A robot vacuum has a mopping tank without a pump. Water has to seep through the tank's floor into a cloth below, and this part controls how fast.

Take the underside of the tank's floor as z = 0. The opening is a slot with round ends, 9.9 × 3.9 mm, running from z = 0 up to z = 3. The cloth's upper face lies at z = −0.5. Water stands above the opening.

There are three openings in each tank, so 180,000 pieces a year. Together they should spread 150 ml over about 1.6 hours of mopping, roughly 31 ml an hour each. The part must stay put while the cloth is pulled off for washing, and must stand being wet for days. Fine grit may come with tap water.

Seepage without a pump needs a material that carries water slowly through fine pores: dense felt. It must be of polyester, for wool rots when it stays wet. Its density sets the rate, so the 31 ml an hour has to be tested with the chosen grade.

The piece is a flat slot shape, 10.5 × 4.5 mm, cut from 4 mm sheet on a steel-rule die. It is 0.6 mm larger than the opening both ways, for a die cuts felt this thick only to about ±0.4 mm. At 10 × 4 mm, only 0.1 mm larger than the opening, many pieces would come out smaller than the opening, come away with the cloth and let water run round them. At 10.5 × 4.5 mm even the smallest is 0.2 mm larger than the opening, which squeezes the felt against the wall, so it stays in place and water goes through it and not round it.

The 4 mm thickness is 1 mm more than the opening's depth. Half a millimetre stands out below and touches the cloth, without which the water would have to drip across a gap. The other half stands up into the tank. Both ends are the same, so it can be fitted either way up.

The model, in CadQuery:

```python
"""Wick. Dense polyester felt, which lets the water seep slowly into the cloth. Its z = 0 is its lower end, 0.5 mm below the underside of the tank's floor."""

import cadquery as cq

WICK_SIZE = (10.5, 4.5)  # 0.6 larger than the opening, for a die cuts felt this thick only to about 0.4 either way

result = cq.Workplane("XY").slot2D(*WICK_SIZE).extrude(4)
```
